In a vacuum's motor head, this piece guides room air over the motor and out on the −x side. Sizes from the motor axis at the tank's rim, z up, mm.
- Motor: 76 stator with flats 65 apart in x, z = 34 to 59. A 64 fan on top, ending at z = 110, blows down.
- Floor at z = 10. Two bosses at (0, ±54), tops at z = 25, take 4.2 × 16 screws.
- Ribs up to z = 18 cross the floor along x = ±33.7 and y = ±13.7. Lead supports, 8 wide, stand at radius 42, ±60°, up to z = 23.
- Outlet: over the floor's side wall at x = −87, through slats that end at z = 46 beside the axis and rise by 3.5° toward +y. The cover's inside is at x = −90.7 there, and at z = 122 over the axis.
- No 12 mm finger may reach the fan. Knocks must not throw the motor about.
- Live parts near: V-0.
- 200,000 yearly.

Air takes the easy way, so the shroud stands close. It is 86 mm across at the floor, narrows by 1° and leaves 2 to 3 mm round the stator's curved sides. Most of the air must pass along the flats and through the motor.

The top is at z = 115, with a 52 mm inlet. Twelve spokes leave gaps of at most 11.6 mm, narrower than the test finger; how near its tip comes to the fan is to be tested.

At the foot a 113 mm wide duct leads to the −x side. Its roof passes 0.4 mm over the slats and ends close to the cover, so warm air leaves and doesn't return to the inlet.

Four inner ribs stand 0.6 mm off the stator and catch the motor in a knock. Hoods cover the two screw bosses. Notches clear the floor ribs and lead supports by 0.4 mm, and two weep holes drain the duct.

It is PP V0 with 2 mm walls, moulded in one straight pull.

The model, in CadQuery:

```python
"""Baffle."""

import math
import cadquery as cq

WALL = 2.5
THIN = 2
DRAFT, SLIGHT = 1, 0.6  # as a rule; on ribs and in bores
CLEAR = 4.6
BOSS = 8.6
HALF_W = 107
DECK_Z = 33
DECK_TILT = 3.5
FLOOR_Z, WELL_IN = 10, 14  # the well's floor; its wall's inset from the cover's foot
MOTOR_Z = 14
NEST_H = 8
NEST_PLAY = 0.15
NEST_REACH = 67
SCREEN_H = 13
BAFFLE_BOSS_Y, BAFFLE_BOSS_Z = 54, 25
COVER_LOW = (20, [(40, -170), (101, 0), (88, 98), (0, 114)])
COVER_HIGH = (140, [(11, -170), (65, 0), (70, 88), (0, 104)])
COVER_R = 18
STATOR_D = 76
STATOR_FLATS = 65
STACK = 25
NOSE = 20
BRIDGE_W = 25
BAFFLE_R, BAFFLE_H, OUTLET_W, OUTLET_DRAFT, BAFFLE_GAP, STEADY_GAP = 43, 105, 113, 3, 0.4, 0.6
LEAD_D = 2.2
LEAD_Z = 21
LEAD_ANGLES = (-60, 60)
FORK_W = 8
DECK = cq.Plane(cq.Location((0, 0, DECK_Z), (DECK_TILT, 0, 0)))


def tan(angle):
    return math.tan(math.radians(angle))


BAFFLE_BOSSES = [(0, s * BAFFLE_BOSS_Y) for s in (-1, 1)]


def post(d, z0, z1, draft=SLIGHT, at=(0, 0)):
    """A drafted round: d across at z0, wider toward z1."""
    h = z1 - z0
    cone = cq.Solid.makeCone(d / 2, d / 2 + h * tan(draft), h, cq.Vector(*at, z0), cq.Vector(0, 0, 1))
    return cq.Workplane(obj=cone)


def block(w, l, z0, z1, draft=SLIGHT, at=(0, 0)):
    """A drafted box: w x l at z0, wider toward z1."""
    grow = 2 * abs(z1 - z0) * tan(draft)
    return (
        cq.Workplane("XY", origin=(*at, z0))
        .rect(w, l)
        .workplane(offset=z1 - z0)
        .rect(w + grow, l + grow)
        .loft(ruled=True)
    )


def over(plane, lift=0):
    """All that lies above a plane."""
    return cq.Workplane(plane).workplane(offset=lift).box(800, 800, 400, centered=(True, True, False))


def grown(outline, grow, z):
    """An outline of lines and arcs, offset and lifted."""
    edges = [
        e if e.geomType() == "LINE" else cq.Edge.makeThreePointArc(e.startPoint(), e.positionAt(0.5), e.endPoint())
        for e in outline.offset2D(grow, "intersection")[0].Edges()
    ]
    return cq.Wire.assembleEdges(edges).moved(cq.Location((0, 0, z)))


def cover_plan(level):
    front, side, corner, back = level[1]
    outline = (
        cq.Workplane("XY")
        .moveTo(*front)
        .threePointArc(side, corner)
        .threePointArc(back, (-corner[0], corner[1]))
        .threePointArc((-side[0], side[1]), (-front[0], front[1]))
        .close()
    )
    return outline.val().fillet2D(COVER_R, outline.vertices(">Y").vals())


def well(grow, z0, z1, draft=DRAFT):
    """The motor well, which follows the cover's foot."""
    plan = cover_plan(COVER_LOW)
    sections = [grown(plan, grow - WELL_IN + (z - DECK_Z) * tan(draft), z) for z in (z0, z1)]
    return cq.Workplane(obj=cq.Solid.makeLoft(sections, True))


def nest(grow=0, draft=SLIGHT):
    """The floor's ribs, which frame the motor's foot."""
    x, y = (side / 2 + NEST_PLAY + THIN / 2 for side in (STATOR_FLATS, BRIDGE_W))

    def rib(w, l, at):
        return block(w + 2 * grow, l + 2 * grow, FLOOR_Z + NEST_H + grow, FLOOR_Z - 1, draft, at)

    along = [rib(2 * NEST_REACH, THIN, (0, s * y)) for s in (-1, 1)]
    return along + [rib(THIN, NEST_REACH - 2, (s * x, t * (NEST_REACH + 2) / 2)) for s in (-1, 1) for t in (-1, 1)]


def fork_plate(angle, grow=0, thick=THIN):
    """A plate from the well's floor to just above a lead."""
    low = FLOOR_Z - 1 - LEAD_Z
    return (
        cq.Workplane("XY", origin=(BAFFLE_R - 1, 0, LEAD_Z + LEAD_D + grow))
        .rect(thick, FORK_W + 2 * grow)
        .workplane(offset=low - LEAD_D - grow)
        .rect(thick - 2 * low * tan(SLIGHT), FORK_W + 2 * grow - 2 * low * tan(3))
        .loft()
        .rotate((0, 0, 0), (0, 0, 1), angle)
    )


def cover_sides(inset):
    sections = [grown(cover_plan(level), -inset, level[0]) for level in (COVER_LOW, COVER_HIGH)]
    return cq.Workplane(obj=cq.Solid.makeLoft(sections, True))


def baffle_skin(inset):
    half = OUTLET_W / 2 - inset
    end = -HALF_W - inset
    duct = (  # to the left vent; its roof lies over the slats
        cq.Workplane("XY", origin=(0, 0, FLOOR_Z))
        .polyline([(0, half - 24), (-45, half), (end, half), (end, -half), (-45, -half), (0, 24 - half)])
        .close()
        .extrude(50, taper=OUTLET_DRAFT)
        .cut(over(DECK, SCREEN_H + BAFFLE_GAP + THIN - inset))
    )
    hood_w = BOSS + 1 + 2 * (THIN - inset)
    hoods = (  # hoods over the two bosses
        cq.Workplane("XY", origin=(0, 0, FLOOR_Z))
        .slot2D(2 * BAFFLE_BOSS_Y + hood_w, hood_w, 90)
        .extrude(BAFFLE_BOSS_Z - FLOOR_Z + THIN - inset, taper=DRAFT)
    )
    return (
        post(2 * (BAFFLE_R - inset), FLOOR_Z, FLOOR_Z + BAFFLE_H - inset, -DRAFT)  # close round the stator, so that air goes through the motor
        .edges(">Z")
        .fillet(8 - inset)
        .union(duct)
        .union(hoods)
    )


def baffle_notches():
    """Over the motor's ribs and the leads' forks, and two weep holes in the duct."""
    weeps = block(6, 2 * OUTLET_W, FLOOR_Z + 2.5, FLOOR_Z - 1, 10, (-65, 0))
    return [*nest(BAFFLE_GAP, OUTLET_DRAFT), *(fork_plate(angle, BAFFLE_GAP, 8) for angle in LEAD_ANGLES), weeps]


def make_baffle():
    top = FLOOR_Z + BAFFLE_H
    eaves = cover_sides(WALL + BAFFLE_GAP + 0.2).intersect(over(DECK, SCREEN_H + BAFFLE_GAP))  # the duct ends at the well's wall and its roof at the cover, so that warm air must leave
    baffle = baffle_skin(0).intersect(well(-BAFFLE_GAP, 0, DECK_Z + 20).union(eaves)).cut(baffle_skin(THIN))

    steady = block(12, 1.2, MOTOR_Z + NOSE + STACK / 2 + 3, top, at=(STATOR_D / 2 + STEADY_GAP + 6, 0))  # ribs that catch the motor in a knock
    for angle in range(45, 360, 90):
        baffle = baffle.union(steady.rotate((0, 0, 0), (0, 0, 1), angle).intersect(baffle_skin(THIN / 2)))

    bars = cq.Workplane("XY", origin=(0, 0, top)).polarArray(16, 0, 360, 12).rect(24, 2).extrude(-THIN)
    inlet = cq.Workplane("XY", origin=(0, 0, top)).circle(26).circle(7).extrude(-THIN).cut(bars)  # air inlet
    baffle = baffle.cut(inlet)

    for at in BAFFLE_BOSSES:
        baffle = baffle.cut(post(CLEAR + 0.4, FLOOR_Z, BAFFLE_BOSS_Z + THIN, at=at))
    for notch in baffle_notches():
        baffle = baffle.cut(notch)
    return baffle


result = make_baffle()
```
